This shaft carries the rotor of a robot joint and drives its strain wave gear at 3,030 rpm, with 2.7 N m at most from the motor and 2.2 N m from the brake, while a 17 mm cable tube passes through it. Measured from its front end, it meets a wave generator of 32 mm bore at 0 to 4 mm, held by four M2.5 screws on a 27.5 mm circle, a 32 mm lip seal at 11 to 15, bearings of 35 x 47 x 7 at 16 and 25 x 37 x 7 at 56.5, a rotor of 51 mm bore at 29.5 to 52.5, a brake disc with a 21.5 mm square hole at 66.5 to 78.5, and an encoder ring of 21 mm bore at 81.2 to 85. A 23 x 3 mm seal on the cable tube sits in the front end, grease lies ahead of the seals, and 4,500 are made a year.

The neighbours fix most diameters, so I choose the order of the steps, the bore and the steel. The shaft is 42CrMo4, turned in two chuckings, then hardened and ground where seal and bearings run: the lip rubs at π x 0.032 x 50.5 = 5 m/s.

The bore is 18 mm, 0.5 mm clear of the tube all round. The front bearing slides over the 32 mm nose to a 38.6 mm shoulder, which touches only its inner ring. The rotor comes from the rear, is glued on with 0.05 mm of gap and stops at a 54 mm collar.

Behind the rear bearing I mill four flats, 21.5 mm across, for the brake. The wall there is 1.75 mm, and 2.2 N m puts about 2 MPa into it. The tightest spot is the front end, where each M2.5 thread has 1 mm of steel left toward the tube seal and toward the outside.

The model, in CadQuery:

```python
"""Large motor shaft. z = 0 is the mouth of the joint's barrel; the shaft's front end is at z = 11."""

import cadquery as cq

LEAD_IN = 0.5
EDGE = 0.3
SLIP = 0.04  # comes off each pilot
CLOSE = 0.01  # comes off the short pilots that centre a wave generator: transition fits, which their screws draw home
BOND = 0.05  # glue gap on a diameter
JOURNAL_GRIP = 0.01  # ground to k5 or m5 under a bearing's inner ring
PITCH = 0.45  # M2.5
DRILL_POINT = 0.3  # length of a 118 degree point, in diameters
TUBE_SEAL_W = 3  # in the nose of the motor shaft, on the cable tube: it keeps the grease from the brake and the encoders

tube_seal_d = 23
wave_z, wave_pcd, wave_screw, wave_screw_length = 6, 27.5, 2.5, 10
# Frameless motor 85 x 23 and its shaft
stack_z, stack, rotor_bore = 40.5, 23, 51
shaft_z, shaft_bore, shaft_nose_d, shaft_square, ring_seat_d = 11, 18, 32, 21.5, 21
front_bearing, front_z = (35, 47, 7), 27
rear_bearing, rear_z = (25, 37, 7), 67.5
plate_back = 76.5
brake_length = 15

# heights that follow from the stack
brake_back = plate_back + brake_length
square_z = plate_back + 0.5
ring_seat_z = brake_back + 0.7
shaft_back = brake_back + 4.5


def broken(corners):
    """Radius and height of each corner (diameter, z) or (diameter, z, chamfer) of a turned section."""
    spots = [cq.Vector(c[0] / 2, c[1], 0) for c in corners]
    points = []
    for k, (corner, spot) in enumerate(zip(corners, spots)):
        beside = (spots[k - 1], spots[(k + 1) % len(spots)])
        points += [spot + (other - spot).normalized() * corner[2] for other in beside] if len(corner) > 2 else [spot]
    return [(round(p.x, 4), round(p.y, 4)) for p in points]


def shoulder_d(bearing):
    """A shoulder that touches the inner ring only."""
    return round(bearing[0] + 0.3 * (bearing[1] - bearing[0]), 1)


front, rear, seat = front_bearing[0] + JOURNAL_GRIP, rear_bearing[0] + JOURNAL_GRIP, rotor_bore - BOND
front_end, rear_end, stack_end = front_z + front_bearing[2], rear_z + rear_bearing[2], stack_z + stack
nose, tail, ring_seat = shaft_nose_d - CLOSE, rear_bearing[0] - BOND, ring_seat_d - SLIP
motor_shaft_section = [
    (shaft_bore, shaft_z + TUBE_SEAL_W), (tube_seal_d, shaft_z + TUBE_SEAL_W), (tube_seal_d, shaft_z, EDGE),
    (nose, shaft_z, EDGE), (nose, front_z - EDGE), (front, front_z - EDGE, EDGE), (front, front_end), (shoulder_d(front_bearing), front_end),
    (shoulder_d(front_bearing), stack_z - 2), (rotor_bore + 3, stack_z - 2, EDGE), (rotor_bore + 3, stack_z),
    (seat, stack_z), (seat, stack_end, LEAD_IN), (shoulder_d(rear_bearing), stack_end), (shoulder_d(rear_bearing), rear_z),
    (rear, rear_z), (rear, rear_end), (tail, rear_end + 0.5), (tail, ring_seat_z, EDGE),
    (ring_seat, ring_seat_z), (ring_seat, shaft_back, EDGE), (shaft_bore, shaft_back, EDGE),
]

shaft = cq.Workplane("XZ").polyline(broken(motor_shaft_section)).close().revolve(360, (0, 0, 0), (0, 1, 0))

# the square that drives the brake disc
around_square = (
    cq.Workplane("XY", origin=(0, 0, square_z))
    .rect(shaft_square + 6, shaft_square + 6)
    .rect(shaft_square, shaft_square)
    .extrude(shaft_back - square_z)
)
shaft = shaft.cut(around_square)

# tapped holes for the wave generator's screws
depth = wave_z + wave_screw_length - shaft_z + 1
drill_d, drill_depth = wave_screw - PITCH, depth + 2.5 * PITCH
wave_hole = (
    cq.Workplane("XZ", origin=(wave_pcd / 2, 0, shaft_z))
    .polyline([
        (0, 0), (wave_screw / 2, 0), (wave_screw / 2, depth),
        (drill_d / 2, depth), (drill_d / 2, drill_depth), (0, drill_depth + DRILL_POINT * drill_d),
    ])
    .close()
    .revolve(360, (0, 0, 0), (0, 1, 0))
)
for k in range(4):
    shaft = shaft.cut(wave_hole.rotate((0, 0, 0), (0, 0, 1), k * 90))

result = shaft
```
